This piece carries the servo of a small turntable and joins four upright strips round it, by hand. Datum: the shaft; y runs along the servo.
- Hobby servo: body 19.8 x 40.6 mm, centred at y = -10; M3 holes 10 x 48 mm. It drops in from above; its lead outlet, 5.4 mm wide, stands 1 mm out of the +y end.
- Servo A: M2 holes 27 x 8 mm, centred at y = -18.5. Servo B: M2.5, 30 x 22 mm, at y = -17.3. Both stand on top; their holes are estimates.
- End strips at y = ±33 to ±36: notches for an end 45 mm wide, and slots from x = ±26.85 to ±30.65. At the hobby servo's height they are open between x = ±19, for its flange, screws and nuts. They must lock on and come off again.
- Side strips at x = ±33 to ±36: slots 16.2 mm long.
- Slots at least 3.5 mm high; walls at ±40.
- Torque 0.4 N m. 150 a year.

The strips lock on by hand, so the springs are part of the plate. It is 3 mm acrylic, laser-cut, 72 x 79 mm overall.

Tongues 45 mm wide enter the end strips, and 16 mm tabs enter the side strips. On both sides of each tongue runs a clip that tapers from 6 to 2.4 mm. A round tooth presses the strip's post towards the tongue with 0.25 mm of bite, which takes out the play. A 1 mm barb catches behind the strip, and a fingernail can push it free. Snapping bends the clip 0.85 mm: as a plain 6 mm beam 29 mm long, 29 MPa at most, against roughly 70 MPa for cast acrylic.

The servo window is 20.4 x 41.2 mm, with a notch for the outlet and a deeper one for the folded lead. Screw holes are 3.2, 2.7 and 2.2 mm. Those for servos A and B follow estimates: measure both servos before the plate is cut.

The model, in build123d:

```python
"""Servo support."""

from build123d import *

T, SPREAD = 3, 0.3  # cast acrylic, plate and strips, bought to this spread; every slot and clip takes sheet from 2.7 to 3.3
PLAY = 0.2  # along a tab that no spring grips, and across a tab of the thickest sheet
SLOT = T + SPREAD + PLAY
TAB_H = T - SPREAD  # the height of a tab unless another is given, as it is for all tabs here
TAPER_W, TAPER_L = 0.4, 1.2  # lead-in on both edges of a tab
BARB_LAND, BARB_LEAD = 0.2, 0.2  # the flat on a barb, and how far clear of the slot's end its ramp starts
BOX = 86
INSIDE = BOX - 2 * T
GRID = 8  # the bracket pitch of serial-bus servos
SERVO_L, SERVO_W, SERVO_R = 40.6, 19.8, 1.5
SERVO_OFFSET = 10  # from the shaft to the middle of the case
FLANGE_HOLES = (10, 48)
OUTLET_W = 5.4
OUTLET_PROUD = 1
BLOCK = INSIDE - 1  # over the end strips and the support's tongues
SUPPORT = 66  # between the strips
SIDE_TAB = 16  # of the support, into the side strips
TONGUE = 45  # the support's ends, which lie in the notches of the end strips
WINDOW_PLAY = 0.6
LEAD_WAY_W, LEAD_WAY_L = 4.2, 2.5  # the folded lead passes here as the servo goes in
SERVO_HOLE_D = 3.2  # close clearance for M3
BUS_A_HOLES, BUS_A_AT, BUS_A_D = (27, GRID), 18.5, 2.2
BUS_B_HOLES, BUS_B_AT, BUS_B_D = (30, 22), 17.3, 2.7
CLIP_ROOT, CLIP_TIP, CLIP_FROM = 6, 2.4, 5
CLIP_TOOTH_R, CLIP_TOOTH, CLIP_BITE = 1.2, 0.4, 0.25
CLIP_BARB, CLIP_HEAD = 1, 2.6
CLIP_EDGE = SUPPORT / 2 - CLIP_ROOT
CLIP_SLIT = CLIP_EDGE - TONGUE / 2
CLIP_FACE = CLIP_EDGE - CLIP_TOOTH + CLIP_BITE  # of the post, where the tooth bears
UP = (Align.CENTER, Align.MIN)


def tab(length, height=TAB_H):
    """A tab standing on y = 0, tapered at its end."""
    half = length / 2
    with BuildSketch() as outline:
        Polygon((-half, 0), (half, 0), (half, height - TAPER_L), (half - TAPER_W, height),
                (TAPER_W - half, height), (-half, height - TAPER_L), align=None)
    return outline.sketch


def barbed_arm(root, tip, taper, catch, end, barb, face):
    """A spring arm along Y that narrows between the two heights of taper. Its barb stands out from x = 0 and rides over a face at x = face."""
    with BuildSketch() as arm:
        Polygon((0, 0), (root, 0), (root, taper[0]), (tip, taper[1]), (tip, end), (face + BARB_LEAD, end),
                (-barb, catch + BARB_LAND), (-barb, catch), (0, catch), align=None)
    return arm.sketch


def notch(width, height, radius):
    """An opening in an edge at y = 0, with round far corners."""
    with BuildSketch() as outline:
        Rectangle(width, height, align=UP)
        fillet(outline.vertices().group_by(Axis.Y)[-1], radius)
    return outline.sketch


with BuildPart() as support:
    with BuildSketch():
        # One quarter: the plate, the band that leads to the side tab, and a clip
        root = CLIP_FROM + CLIP_SLIT / 2
        catch = (SUPPORT - PLAY) / 2 + SLOT
        Rectangle(TONGUE / 2, SUPPORT / 2, align=Align.MIN)
        Rectangle(SUPPORT / 2, root, align=Align.MIN)
        with Locations((CLIP_EDGE, 0)):
            add(barbed_arm(CLIP_ROOT, CLIP_TIP, (root + CLIP_SLIT / 2, SUPPORT / 2), catch, catch + CLIP_HEAD, CLIP_BARB, CLIP_FACE - CLIP_EDGE))
        with Locations((CLIP_EDGE - CLIP_TOOTH + CLIP_TOOTH_R, (SUPPORT + T) / 2)):
            Circle(CLIP_TOOTH_R)
        with Locations((CLIP_EDGE - CLIP_SLIT / 2, root)):
            Circle(CLIP_SLIT / 2, mode=Mode.SUBTRACT)
        mirror(about=Plane.YZ)
        mirror(about=Plane.XZ)
        with PolarLocations(SUPPORT / 2, 2):
            add(tab(SIDE_TAB, T), rotation=-90)
        with PolarLocations(SUPPORT / 2, 2, start_angle=90):
            add(tab(TONGUE, (BLOCK - SUPPORT) / 2), rotation=-90)
        # Seat of the standard-size hobby servo: holes on 48 x 10
        with Locations((0, -SERVO_OFFSET)):
            RectangleRounded(SERVO_W + WINDOW_PLAY, SERVO_L + WINDOW_PLAY, SERVO_R, mode=Mode.SUBTRACT)
            with Locations((0, (SERVO_L + WINDOW_PLAY) / 2)):
                add(notch(OUTLET_W + WINDOW_PLAY, OUTLET_PROUD, OUTLET_PROUD / 2), mode=Mode.SUBTRACT)
                add(notch(LEAD_WAY_W, LEAD_WAY_L, OUTLET_PROUD), mode=Mode.SUBTRACT)
            with GridLocations(*FLANGE_HOLES, 2, 2):
                Circle(SERVO_HOLE_D / 2, mode=Mode.SUBTRACT)
        # Seats of the two serial-bus servos, which stand on the plate
        for pitches, at, diameter in ((BUS_A_HOLES, BUS_A_AT, BUS_A_D), (BUS_B_HOLES, BUS_B_AT, BUS_B_D)):
            with Locations((0, -at)), GridLocations(*pitches, 2, 2):
                Circle(diameter / 2, mode=Mode.SUBTRACT)
    extrude(amount=T)

result = support.part
```
